Fitters want to check the plugs on a valve board without opening its enclosure, so the cover over it should be clear. The enclosure's rim is 156 × 104 mm with corners of 6 mm radius. Measured from its centre, it takes 2.9 mm tapping screws, 13 mm long, at 72 mm along and 46 across in each corner, with holes 10 mm deep. Between rim and cover lies a soft foam gasket 3 mm thick, to be squeezed to 2 mm. The place is under steel covers, with dust and the odd drip. Four covers a year are required.

Acrylic sheet is clear and leaves the laser with a clean edge, where polycarbonate would char. The outline follows the rim, so nothing stands out to be caught.

I make it 3 mm thick. A 13 mm screw then passes 3 mm of lid and 2 mm of squeezed foam, and has 8 mm left in a hole 10 mm deep. A thicker lid would take thread from it.

The four holes are 3.4 mm for 2.9 mm screws. Acrylic cracks when a screw wedges in its hole, and the play prevents that.

The weak place is the middle of the long edges, 72 mm from the nearest screw, where the foam can bow the lid. Even soft foam does so noticeably. At 10 kPa a strip 6 mm wide presses with 0.06 N/mm, and half the lid's width, 52 × 3 mm of acrylic at 3,000 MPa, would bow by 5 × 0.06 × 144⁴ / (384 × 3,000 × 117) = 0.96 mm over the 144 mm between screws. The foam eases as the lid gives, so it settles at about 0.5 mm, and half the squeeze is lost there: the foam stays about 2.5 mm thick, not 2. As drawn the lid misses that need, and it must be 5 mm thick: that brings the bow under 0.2 mm, less than such foam varies in thickness, and still leaves the screws 6 mm in their holes. It is then to be tested with a spray of water.

The part in FreeCAD (millimetres):

```python
"""Valve box lid."""

import FreeCAD as App
import Part
from FreeCAD import Vector

CLEAR = {3: 3.4, 4: 4.5, 5: 5.5, 6: 6.6, 8: 9, 10: 11, 12: 12.5, 16: 16.5, 32: 32.5, 45: 45.5}
VALVE_BOX = (156, 104, 50)
VALVE_LID_T = 3


def grid(across, up):
    return [Vector(i * across / 2, j * up / 2, 0) for i in (-1, 1) for j in (-1, 1)]


VALVE_LID_SCREWS = grid(VALVE_BOX[0] - 12, VALVE_BOX[1] - 12)


def pierce(shape, d, *places, reach=9):
    """Holes through a wall."""
    holes = [Part.makeCylinder(d / 2, 2 * reach, p - Vector(0, 0, reach)) for p in places]
    return shape.cut(holes)


lid = Part.makeBox(VALVE_BOX[0], VALVE_BOX[1], VALVE_LID_T, Vector(-VALVE_BOX[0] / 2, -VALVE_BOX[1] / 2, 0))
corners = [e for e in lid.Edges if abs(e.CenterOfMass.z - VALVE_LID_T / 2) < 1e-6]
lid = lid.makeFillet(6, corners)
lid = pierce(lid, CLEAR[3], *VALVE_LID_SCREWS)

result = lid
Part.show(result)
```
